Background: a power strip's 14 mm mains cord leaves through the front panel, and this part anchors it there from behind.

Datum: the cord's axis and the inside of the panel.
- The panel is 1.2 mm sheet with a 30 mm round window. Four countersunk M3 × 6 screws come through it from the front, 14 mm to either side and 16.5 mm above and below.
- The cord is gripped by a bought nylon bushing. It snaps into a hole 22.2 mm across with two flats 20 mm apart, in sheet 2 mm thick.
- Room behind the panel: 24.2 mm up, 22.8 mm down, 18.4 mm to either side.
- The cord may be pulled outward with 156 N, and twisted.
- Two a strip, so 6,000 a year.

What the bushing needs is a 2 mm sheet with a flatted hole. The flats take the cord's twist. Mild steel does this cheaply, and at 6,000 a year a die can pierce, thread and blank it.

The outline, 36 × 43 mm with R3 corners, overlaps the 30 mm window all round and stays inside the room. The 156 N pull draws the plate against the back of the panel, so the panel's edge carries it and the screws mainly hold the plate in place.

The screws come from the front, where nobody can hold a nut behind, so the plate has its own threads. In 2 mm there would be four turns of M3. Collars drawn 1.2 mm to the rear make the thread 3.2 mm long, a little over six turns, and the front stays flat against the panel.

The plate is tumbled to take off the burrs and powder coated, with its threads masked.

The model, in FreeCAD:

```python
"""Cord plate."""

import FreeCAD as App
import Part
from FreeCAD import Vector

CORD_SCREWS = (28, 33)
PLATE, PLATE_T, PLATE_R, PLATE_COLLAR = (36, 43), 2, 3, 1.2  # cord plate
BUSH_HOLE = 22.2
BUSH_FLATS = 20


def collar(body, spots, thread, t, high):
    """Adds a tapped collar on the inside of a sheet whose outside lies at z = 0."""
    collars = [Part.makeCylinder((thread + t) / 2, t + high, Vector(x, y, 0)) for x, y in spots]
    holes = [Part.makeCylinder(thread / 2, t + high, Vector(x, y, 0)) for x, y in spots]
    return body.fuse(collars).cut(holes).removeSplitter()


def double_d(d, flats, t):
    section = Part.makeCylinder(d / 2, t)
    return section.common(Part.makeBox(flats, 2 * d, t, Vector(-flats / 2, -d, 0)))


def both(x, y):
    return [(x, -y), (x, y)]


PLATE_HOLES = [spot for side in (-1, 1) for spot in both(side * CORD_SCREWS[0] / 2, CORD_SCREWS[1] / 2)]

plate = Part.makeBox(*PLATE, PLATE_T, Vector(-PLATE[0] / 2, -PLATE[1] / 2, 0))
corners = [e for e in plate.Edges if abs(e.tangentAt(e.FirstParameter).z) > 0.9]
plate = plate.makeFillet(PLATE_R, corners)
plate = plate.cut(double_d(BUSH_HOLE, BUSH_FLATS, PLATE_T))
plate = collar(plate, PLATE_HOLES, 3, PLATE_T, PLATE_COLLAR)

result = plate
Part.show(result)
```
